In a breaker's closing mechanism, a crank that turns across the machine has to lift the knee of a toggle that moves lengthwise, and this part connects them. The crank's 9.94 mm pin always points lengthwise and the knee's 9.94 mm pin, 11.9 above it, always points crosswise; during the 22 mm lift the knee travels 14 to the rear and the crank's pin swings up to 8 sideways, away from a shoulder on the knee pin that lies 7.3 from the crank pin's axis at rest. An anvil stands 10.9 ahead of the knee pin's axis, which can come 1.3 nearer; the closing spring's 10.7 N m on a 15.7 mm arm lifts with up to 680 N, in grease, and 400 are needed a year.

Two pins at right angles, each sliding as well as turning, call for a plain block with crossed bores. Each pin slides in its own bore, so the crank's sideways swing and the knee's lengthwise travel do not disturb each other. The pins also trap the block, so it needs no fastener.

It is milled from phosphor bronze, which slides on greased steel pins without seizing. The shorter bore is 14 long, so 680 N / (10 x 14) gives about 5 MPa.

The block is 14 wide, which leaves 0.3 to the knee pin's shoulder at rest. It is 16 long, which leaves 1.6 to the anvil at the closest point. Only 1.9 mm of metal remains between the bores, but lifting squeezes it between the two pins: 680 N over 10 x 10 mm is 7 MPa. Both bores are reamed to 10, which gives the pins 0.06 of play.

The part in CadQuery (millimetres):

```python
"""Lift link. A block with crossed bores: it slides on the lift pin and on the knee pin."""

import math
import cadquery as cq


def rel(point, origin):
    return (point[0] - origin[0], point[1] - origin[1])


def polar(radius, degrees, origin=(0, 0)):
    return (origin[0] + radius * math.cos(math.radians(degrees)), origin[1] + radius * math.sin(math.radians(degrees)))


def bearing(origin, point):
    return math.degrees(math.atan2(point[1] - origin[1], point[0] - origin[0]))


def swung(point, degrees, pivot=(0, 0)):
    """A point of a lever, given from its pivot, after a turn about +y."""
    return polar(math.hypot(*point), bearing((0, 0), point) - degrees, pivot)


def elbow(a, to_a, b, to_b, hand):
    """Where two links from a and b meet; hand 1 is left of the line from a to b."""
    span = math.dist(a, b)
    return polar(to_a, bearing(a, b) + hand * math.degrees(math.acos((to_a**2 + span**2 - to_b**2) / (2 * to_a * span))), a)


def rocker_swing(pivot, pin, driver, driver_moved, hand):
    """The turn about +y of a rocker whose link is moved from driver to driver_moved."""
    return bearing(pivot, pin) - bearing(pivot, elbow(pivot, math.dist(pivot, pin), driver_moved, math.dist(pin, driver), hand))


ARM_PIVOT, ARM_LEAN, WIPE = (-43, 152), 14.5, 1.2  # the arm runs on by WIPE after the main tips touch
ARM_PIN = (-23, 126)
CROSSBAR = (-156, 271)
LEVER_PIVOT = (-140, 200)
DRIVE_PIN = (-165.5, 226)
LINK_PIN = swung(ARM_PIN, -ARM_LEAN, ARM_PIVOT)
LEVER_SWING = rocker_swing(LEVER_PIVOT, CROSSBAR, LINK_PIN, swung(ARM_PIN, WIPE, ARM_PIVOT), 1)
LATCH_PIVOT = (-255, 244)
TOGGLE_L = 34
TOGGLE_KINK = -12
LATCH_PIN = polar(TOGGLE_L, 0, LATCH_PIVOT)
KNEE_CLOSED = polar(TOGGLE_L, TOGGLE_KINK, LATCH_PIN)
DRIVE_LINK_L = round(math.dist(KNEE_CLOSED, swung(rel(DRIVE_PIN, LEVER_PIVOT), LEVER_SWING, LEVER_PIVOT)), 1)
KNEE = elbow(LATCH_PIN, TOGGLE_L, DRIVE_PIN, DRIVE_LINK_L, -1)
SHAFT_Z = 222
CRANK_R = 23.5
CRANK_REST = -48
LIFT_PIN_D = 10
LIFT_PIN = polar(CRANK_R, CRANK_REST, (0, SHAFT_Z))

rise = KNEE[1] - LIFT_PIN[1]

block = (
    cq.Workplane("XY", origin=(0, 0, rise / 2))
    .box(16, 14, rise + 15)
    .edges("|Y and <Z")
    .fillet(2)
    .edges("|Y and >Z")
    .fillet(7)
)
lift_bore = cq.Workplane("YZ").circle(LIFT_PIN_D / 2).extrude(20, both=True)
knee_bore = cq.Workplane("XZ", origin=(0, 0, rise)).circle(LIFT_PIN_D / 2).extrude(20, both=True)

result = block.cut(lift_bore).cut(knee_bore)
```
